This piece joins the right rear hinge socket of a small four-rotor drone to its motor pod. Measure from the socket's inner stop face. The socket's round seat is 13.15 mm across at the stop and ends at 22.5 mm. The pod's seat, also 13.15 mm, begins at 117.5 mm and has its stop face at 131.5 mm. Both are glued, and each has a 2 mm cross pin that enters from below: one at 7 mm, square to the socket's underside, the other at 126.5 mm, turned 14° forward because the pod stands upright while the socket leans. Both pins end 4.5 mm from the axis.

The rotor axis is at 140.5 mm. It lifts with 7.5 N, and a hand may push there with 30 N sideways. Three motor leads and a lamp lead run inside; their slack is coiled between 22 and 110.5 mm, and needs a clear bore of 11 mm there. Outdoor use, dry. We need 2,000 a year.

The job is a light beam with a hollow middle, so I take drawn tube in 6061-T6, saw it to 131.5 mm and drill it. At 13 mm outside it leaves 0.075 mm of glue all round at each stop. A 0.8 mm wall leaves a bore of 11.4 mm for the leads. The pins stand 1.2 mm into it, but beyond the ends of the coil.

The worst bending is at the socket's mouth: 30 N × 118 mm = 3,540 N·mm. The section modulus is 88 mm³, so the stress is 40 MPa, far below what this alloy yields at. Under 7.5 N of thrust the end moves only about 0.1 mm. The tube weighs 11 g.

The two pin holes are 2.05 mm and go through the lower wall only, so the upper wall stays whole. They lie 7 mm from the inner end and 5 mm from the outer, both inside the glued seats, away from the highest bending. The outer one is turned 14°, which also sets the pod upright during gluing. Anodising protects the outside.

The model, in FreeCAD:

```python
"""Rear right tube."""

import math

import FreeCAD as App
import Part
from FreeCAD import Vector

TUBE_D = 13
TUBE_WALL = 0.8
TUBE_START = 8
TUBE_PIN_IN = 7
TUBE_PIN_D = 2.05
REAR = dict(lean=14, reach=148.5)
POD_TUBE_U = -9


def tube_length(sizes):
    return sizes["reach"] + POD_TUBE_U - TUBE_START


def tube_holes(sizes, hand):
    """Where the two pins go, as (distance along the tube, angle from square to the socket's underside)."""
    return [(TUBE_PIN_IN, 0), (tube_length(sizes) - TUBE_PIN_IN + 2, -hand * sizes["lean"])]


sizes = REAR
hand = -1

length = tube_length(sizes)
outer = Part.makeCylinder(TUBE_D / 2, length, Vector(0, 0, 0), Vector(1, 0, 0))
bore = Part.makeCylinder(TUBE_D / 2 - TUBE_WALL, length, Vector(0, 0, 0), Vector(1, 0, 0))
tube = outer.cut(bore)

for u, angle in tube_holes(sizes, hand):
    a = math.radians(angle)
    down = Vector(0, math.sin(a), -math.cos(a))
    tube = tube.cut(Part.makeCylinder(TUBE_PIN_D / 2, TUBE_D, Vector(u, 0, 0), down))

result = tube
Part.show(result)
```
